A belt drive is engaged by swinging a tensioning pulley into the belt, and braked when that pulley drops. One lever does both. Its pivot is the datum, shown engaged, with x ahead and y up.
- Pivot: a bearing hub of 42 mm outside diameter passes through the lever.
- Pulley axle: at (218, 142), held by an M10 bolt. The belt's middle lies 51 mm beside the lever's face and presses down with 1 kN.
- Cylinder stud: 12 mm, at (88, 57), pushing up with about 2.1 kN, 27.5 mm beside the lever's other face.
- Brake block: at (7.5, −116), held by an M10 bolt that must find its thread in the lever.
- Travel: 34 degrees down to brake, 29 degrees up as the belt stretches.
- The pulley must stay in line with its belt.
- Soil dust; 300 a year.

All four points lie in one plane, so a single flat plate serves. It is laser-cut S355, and hub and stud are welded in.

The load in the plane is light: 1 kN × 130 mm at the stud's hole gives about 15 MPa. Twist sets the thickness instead, because the belt pulls well to one side and the cylinder pushes up on the other, which turns the arm the same way: the belt gives about 49 N m, and the cylinder adds 73 N m between pivot and stud. At 15 mm the arm twists by about 0.3° between pivot and pulley; at 8 mm it would be about 1.5°, and the belt would run askew. The same 15 mm gives the brake bolt a thread of one and a half diameters.

The outline wraps the points with radii of 34 at the pivot, 22 at the pulley and 18 at the brake. A hollow of 28 joins the long arm to the tail, so there is no sharp inner corner. The holes are 42.3, 12.3 and 11, and the one for the brake block is tapped M10.

The model, in FreeCAD:

```python
"""Clutch arm. About its pivot. The cylinder lifts it, and the jockey tightens the cutter belt; let down, its tail puts the brake block on the cutter pulley."""

import math
import FreeCAD as App
import Part
from FreeCAD import Vector

CLEAR = {3: 3.2, 4: 4.5, 6: 6.6, 8: 9, 10: 11, 12: 13.5, 16: 17.5}
CUTTER_PULLEY_R = 138.5
ARM_PIVOT = (-620, 560)
ARM_REACH = 260
ARM_EYE_R = 105
ARM_T = 15
ARM_ANGLE = 33
ARM_SWING = 34
ARM_HUB_D = 42
BRAKE_R = 28
BRAKE_BITE = 10
BRAKE_ANGLE = -15
PIVOT_Y = -830
PIVOT_Z = 500


def polar(r, angle, about=(0, 0)):
    return about[0] + r * math.cos(math.radians(angle)), about[1] + r * math.sin(math.radians(angle))


def less(point, origin):
    return point[0] - origin[0], point[1] - origin[1]


def leaving(wheels):
    """The angle on each wheel (x, y, radius) at which a band leaves it, anticlockwise; a negative radius presses from outside."""
    return [math.degrees(math.atan2(b[1] - a[1], b[0] - a[0]) - math.acos((a[2] - b[2]) / math.dist(a[:2], b[:2])))
            for a, b in zip(wheels, wheels[1:] + wheels[:1])]


def band(wheels):
    """The arcs and straights of a band round the wheels."""
    angles, edges = leaving(wheels), []
    for k, (wheel, following) in enumerate(zip(wheels, wheels[1:] + wheels[:1])):
        swept = (angles[k] - angles[k - 1]) % math.copysign(360, wheel[2])
        arc = [Vector(*polar(wheel[2], angles[k - 1] + swept * share, wheel), 0) for share in (0, 0.5, 1)]
        end = Vector(*polar(following[2], angles[k], following), 0)
        edges += [Part.Arc(*arc).toShape(), Part.LineSegment(arc[2], end).toShape()]
    return edges


def wrap(wheels):
    return Part.Face(Part.Wire(band(wheels)))


CUTTER_JOCKEY, ARM_EYE = polar(ARM_REACH, ARM_ANGLE, ARM_PIVOT), polar(ARM_EYE_R, ARM_ANGLE, ARM_PIVOT)
BRAKE_ON = less(polar(CUTTER_PULLEY_R + BRAKE_R - BRAKE_BITE, BRAKE_ANGLE, (PIVOT_Y, PIVOT_Z)), ARM_PIVOT)
BRAKE_AT = polar(math.hypot(*BRAKE_ON), math.degrees(math.atan2(BRAKE_ON[1], BRAKE_ON[0])) + ARM_SWING, ARM_PIVOT)

jockey, eye, brake = [less(spot, ARM_PIVOT) for spot in (CUTTER_JOCKEY, ARM_EYE, BRAKE_AT)]
arm = wrap([(0, 0, 34), (*brake, 18), (57, -36, -28), (*jockey, 22)]).extrude(Vector(0, 0, ARM_T))
for spot, d in (((0, 0), ARM_HUB_D + 0.3), (jockey, CLEAR[10]), (eye, 12.3), (brake, 10)):
    arm = arm.cut(Part.makeCylinder(d / 2, ARM_T + 2, Vector(*spot, -1)))

result = arm
Part.show(result)
```
